- Takes charging current, 2.5 A at 25.4 V, from one side of a dock's tongue into a robotic mower.
- Datum: x back from the nose, y from the centreline (left is negative), z up from the lawn.
- The tongue is 34 mm wide, live from z 85 to 115, and enters to x = 80. It floats 5 mm sideways and centres itself between this contact and one opposite.
- Terminal: a sleeve of 5.3 bore and 8 outside, its lower face at z 136, at x 66.5, y −44.
- Chassis walls leave 17 mm in x beside the terminal (58 to 75). Another stands at y −33 from x 43 to 58, and one crosses at x 94.
- Rain and wet grass; several dockings a day for years.
- 20,000 a year.

It must be spring and conductor at once, in the wet: phosphor bronze strip, 0.6 mm thick, blanked, folded and nickel plated.

The strip is 20 mm tall, inside the tongue's live height. It runs forward at y −31, turns at x 43 and comes back toward the centreline, ending at x 86, y −14. The ramp catches a tongue up to 7 mm off centre.

At x 80 the strip rests at y −14.9, so the tongue's side at −17 pushes it out 2.1 mm. Taken as a 37 mm cantilever, that is 3 × 110,000 × 0.6 × 2.1 / (2 × 37²) = 150 MPa. The real stress is lower, since the outer leg bends too.

A 16 mm wide tab rises to the terminal and folds flat under it, with a 5.5 mm hole. The walls on both sides of the tab keep it from turning. Inside bends are 2 mm, over three times the thickness.

The model, in FreeCAD:

```python
"""Left contact."""

import math
import FreeCAD as App
import Part
from FreeCAD import Vector

BOLT_CLEAR = 5.5
FLANGE_Z = 136
TERMINAL = (66.5, 44)
CONTACT_T, CONTACT_Z, CONTACT_Y, CONTACT_R, CONTACT_TAB = 0.6, (90, 110), 31, 2, (16, 7)  # the tab, which lies between two chassis walls: width, reach past its bolt
CONTACT_PATH = ((TERMINAL[0] + CONTACT_TAB[0] / 2, CONTACT_Y), (43, CONTACT_Y), (43, 25), (55, 20), (86, 14))


def strip(points):
    """The edge of a contact strip whose middle runs through the points."""
    points = [Vector(*p) for p in points]
    directions = [(b - a).normalize() for a, b in zip(points, points[1:])]
    normals = [Vector(-d.y, d.x, 0) for d in directions]
    radius = CONTACT_R + CONTACT_T / 2
    sides = []
    for offset in (CONTACT_T / 2, -CONTACT_T / 2):
        edges = []
        start = points[0] + normals[0] * offset
        for i, corner in enumerate(points[1:-1]):
            u, v = directions[i], directions[i + 1]
            turn = 1 if u.cross(v).z > 0 else -1
            setback = radius * math.tan(u.getAngle(v) / 2)
            center = corner - u * setback + normals[i] * (radius * turn)
            a = corner - u * setback + normals[i] * offset
            b = corner + v * setback + normals[i + 1] * offset
            middle = center + (corner - center).normalize() * (radius - turn * offset)
            edges.append(Part.LineSegment(start, a).toShape())
            edges.append(Part.Arc(a, middle, b).toShape())
            start = b
        end = points[-1] + normals[-1] * offset
        edges.append(Part.LineSegment(start, end).toShape())
        sides.append((edges, points[0] + normals[0] * offset, end))
    (left, left_start, left_end), (right, right_start, right_end) = sides
    foot = Part.LineSegment(right_start, left_start).toShape()
    tip = Part.LineSegment(left_end, right_end).toShape()
    return Part.Face(Part.Wire(left + [tip] + right[::-1] + [foot]))


def make_right_contact():
    """A bent strip that the dock's tongue spreads; the terminal bolt clamps its foot on a brass sleeve."""
    (x, y), t, (width, reach) = TERMINAL, CONTACT_T, CONTACT_TAB
    spring = strip(CONTACT_PATH).extrude(Vector(0, 0, CONTACT_Z[1] - CONTACT_Z[0]))
    spring.translate(Vector(0, 0, CONTACT_Z[0]))
    tab = strip([(CONTACT_Y, CONTACT_Z[1]), (CONTACT_Y, FLANGE_Z - t / 2), (y + reach, FLANGE_Z - t / 2)])
    tab = tab.extrude(Vector(0, 0, width))
    upright = App.Rotation(Vector(0, 0, 1), 90) * App.Rotation(Vector(1, 0, 0), 90)
    tab.Placement = App.Placement(Vector(x - width / 2, 0, 0), upright)
    hole = Part.makeCylinder(BOLT_CLEAR / 2, 1, Vector(x, y, FLANGE_Z - 1))
    return spring.fuse(tab).removeSplitter().cut(hole)


result = make_right_contact().mirror(Vector(0, 0, 0), Vector(0, 1, 0))
Part.show(result)
```
